The AGV's drip pan is 1.5 mm stainless 316 with two 24.2 mm holes in its valley. One gets a drain valve, the other a level switch. One design of threaded seat should serve both, 120 a year.

Valve and switch each screw in from below with an M12 × 1.5 stem, 10 mm long, and seal with a 12 × 1.5 mm O-ring on their flat shoulder. The valve weighs 0.26 kg and hangs from the seat. Above the valve sits a lift-out strainer with a flange 20 mm across and 1 mm thick, which must not stand above the pan's floor.

The water carries detergent, and none may leak or stay behind in quantity.

A thin pan can't hold a thread, so a ring 24 mm across and 16 mm high is turned from stainless 316. It matches the pan, and it is welded into the hole with its top flush with the floor, so water runs in.

The M12 × 1.5 thread is nearly 12 mm long and takes the whole 10 mm stem. At its lower end a recess, 16 mm across and 1.15 mm deep, holds the O-ring. The valve's shoulder closes it metal to metal and squeezes the 1.5 mm ring by 23%, whatever the tightening torque.

In the top, a seat 20.5 mm across and 3 mm deep takes the strainer's flange, which then lies 2 mm below the pan's floor. The level switch doesn't need this seat, but one piece for both places saves a second lathe set-up.

The part in FreeCAD (millimetres):

```python
"""Drain boss."""

import FreeCAD as App
import Part
from FreeCAD import Vector

SEAL_SEAT = (16, 1.15)
BOSS_H = 16
STRAINER_D = 20
STRAINER_SEAT = 3


def make_drain_boss():
    seat, floor = STRAINER_D + 0.5, BOSS_H - STRAINER_SEAT
    foot = Part.makeCone(23 / 2, 24 / 2, 0.5)
    body = Part.makeCylinder(24 / 2, BOSS_H - 0.5, Vector(0, 0, 0.5))
    boss = foot.fuse(body).removeSplitter()

    bore = Part.makeCylinder(12 / 2, BOSS_H)
    seal_seat = Part.makeCylinder(SEAL_SEAT[0] / 2, SEAL_SEAT[1])
    strainer_seat = Part.makeCylinder(seat / 2, STRAINER_SEAT, Vector(0, 0, floor))
    return boss.cut(bore).cut(seal_seat).cut(strainer_seat).removeSplitter()


result = make_drain_boss()
Part.show(result)
```
